- A bar across a floating robot that carries its electronics tray between two uprights. Two a year.
- Datum: middle of the bar's underside; y along the bar, z up.
- Uprights: centred on y = ±59, 10 mm thick, with slots 10.3 mm wide and 10 mm deep whose floors are at z = 0. A 2.9 mm screw comes up through each floor and reaches 6 mm in.
- Tray: 80 mm wide, underside at z = 10, not to shift sideways. It has spigots 6 mm across and 3.5 mm long at y = ±35, each with a 2.9 mm screw from below.
- Two servo leads a side cross under the tray, near y = ±23.5, side by side over 9 mm.
- Load: the whole robot, 28 N, may be lifted by the tray, on two such bars. The more loaded one takes 18 N.
- Turning parts begin at y = ±75.
- Sea water, up to 30 °C.

Lifting puts up to 18 N on a bar, or 9 N per tray screw, 24 mm inside the upright. That bends the middle with 0.22 N m. The bar is 10 x 10 mm. Its weakest section is at the lead ducts, which are 10 mm wide and 4.5 mm deep and leave 5.5 mm: 220 / (10 x 5.5² / 6) = 4 MPa, which printed PLA carries easily.

It is printed on its side, so that it bends along the layers and not across them. The whole outline then lies flat on the bed.

The ducts are open at the top, so the leads are laid in before the tray closes them. Outside the tray the bar steps up to 15 mm, with a rounded lug to 20 mm that stops the tray sideways with 0.15 mm of play. Counterbores of 6.6 mm take the spigots. The bar is 130 mm long, so its ends stand 1 mm proud of the uprights.

CAD program (build123d, mm):

```python
"""Cradle."""

from build123d import *

LOW = (Align.CENTER, Align.CENTER, Align.MIN)
SIDES = (-1, 1)
FIT = 0.15
SLIDE = 0.3
TAP_PILOT = 2.3
TAP_CLEAR = 3.3
UPRIGHT_T = 10
UPRIGHT_FACE = 64
UPRIGHT_Y = UPRIGHT_FACE - UPRIGHT_T / 2
CRADLE_L = 130
CRADLE_W = 10
CRADLE_H = 10
CRADLE_STEP = 5
LUG_R = 5
LUG_LAND = 0.9
DUCT_W, DUCT_DEPTH, DUCT_Y = 10, 4.5, 23.5  # open ways for the leads across the cradles
TRAY_W = 80
TRAY_SCREW_Y, SPIGOT_D, SPIGOT_L = 35, 6, 3.5  # the tray's four spigots in the cradles

wall, step = TRAY_W / 2 + FIT, CRADLE_H + CRADLE_STEP
with BuildPart() as cradle:
    with BuildSketch(Plane.YZ):
        with BuildLine():
            Polyline((wall + LUG_LAND + LUG_R, step), (CRADLE_L / 2, step), (CRADLE_L / 2, 0), (0, 0), (0, CRADLE_H), (wall, CRADLE_H), (wall, step + LUG_R), (wall + LUG_LAND, step + LUG_R))
            RadiusArc((wall + LUG_LAND, step + LUG_R), (wall + LUG_LAND + LUG_R, step), -LUG_R)
        make_face()
        mirror(about=Plane.YZ)
        with Locations(*[(y, CRADLE_H) for y in (-DUCT_Y, DUCT_Y)]):
            Rectangle(DUCT_W, 2 * DUCT_DEPTH, mode=Mode.SUBTRACT)
    extrude(amount=CRADLE_W / 2, both=True)
    with GridLocations(0, 2 * UPRIGHT_Y, 1, 2):
        Cylinder(TAP_PILOT / 2, CRADLE_H, align=LOW, mode=Mode.SUBTRACT)
    with Locations(*[(0, side * TRAY_SCREW_Y, CRADLE_H) for side in SIDES]):
        CounterBoreHole(TAP_CLEAR / 2, SPIGOT_D / 2 + SLIDE, SPIGOT_L + SLIDE)

result = cradle.part
```
